Close the open end of an electronics housing on a firefighting water cannon. Each robot has one, 20 a year.

Datum: the housing's rim, at the centre of its 80 × 76 outline with corners of radius 5; z outward.

- The opening is 68 × 68 with corners of radius 16, centred at x 2.
- A foam gasket 2.3 wide lies in a rebate round the opening and stands 0.5 above the rim. It must be pressed flush.
- Four M4 threads, 11 deep, are at x ±35, y ±33. We stock M4 × 25 cap screws.
- The circuit board stands 14 out of the housing, at x 24 to 26, 64 wide.
- A status lamp at x 12, y 26 must be visible from outside, through a press-in light pipe of 4 mm.

Spray comes from all sides, and a loose cable may rub over the outside.

The board decides the depth: it stands 14 out of the housing, so the lid is hollowed 15 deep. With a 5 mm floor it is 20 thick, milled from 6061-T6 plate and painted.

The hollow repeats the housing's opening, 68 × 68 with radius 16. The flat rim round it covers the whole gasket and presses it down until metal meets metal, so screw torque does not set the squeeze.

The four 4.5 holes run through the solid corners. Counterbores of 7.5 start at 15.5, so the screw heads lie 0.5 below the surface and do not catch the cable. From there an M4 × 25 screw reaches 9.5 into the housing, within its 11 of thread.

Sharp edges on the outer face would chafe the cable, so the edge round that face has a radius of 1 and the mouths of the counterbores a chamfer of 0.2. The wall between them is 1.25, so both fit, with 0.05 of flat left.

A 4 mm hole through the floor holds the light pipe. Nothing else pierces the lid inside the gasket.

CAD program (CadQuery, mm):

```python
"""Box lid."""

import cadquery as cq

CLEAR = {3: 3.4, 4: 4.5, 5: 5.5, 6: 6.6, 8: 9, 10: 11, 12: 13.5}
box_size = (80, 76, 104)
lid_t = 20
box_pocket = (68, 68, 16, [(2, 0)])
lid_floor = 5
box_screws, lid_seat, status_at = [(x, y) for x in (-35, 35) for y in (-33, 33)], 15.5, (12, 26)

w, h, r, at = box_pocket
pocket = (
    cq.Workplane("XY")
    .pushPoints(at)
    .rect(w, h)
    .extrude(lid_t - lid_floor)
    .edges("|Z")
    .fillet(r)
)

result = (
    cq.Workplane("XY")
    .rect(*box_size[:2])
    .extrude(lid_t)
    .edges("|Z")
    .fillet(5)
    .faces(">Z")
    .edges()
    .fillet(1)  # a loose cable may rub here
    .cut(pocket)
    .faces(">Z")
    .workplane(origin=(0, 0, lid_t))
    .pushPoints(box_screws)
    .cboreHole(CLEAR[4], 7.5, lid_t - lid_seat)
    .faces(">Z")
    .edges("%CIRCLE")
    .edges(cq.selectors.RadiusNthSelector(0))
    .chamfer(0.2)  # chamfers of 0.2 at the counterbores' mouths
    .faces(">Z")
    .workplane(origin=(0, 0, lid_t))
    .pushPoints([status_at])
    .hole(4)
)
```
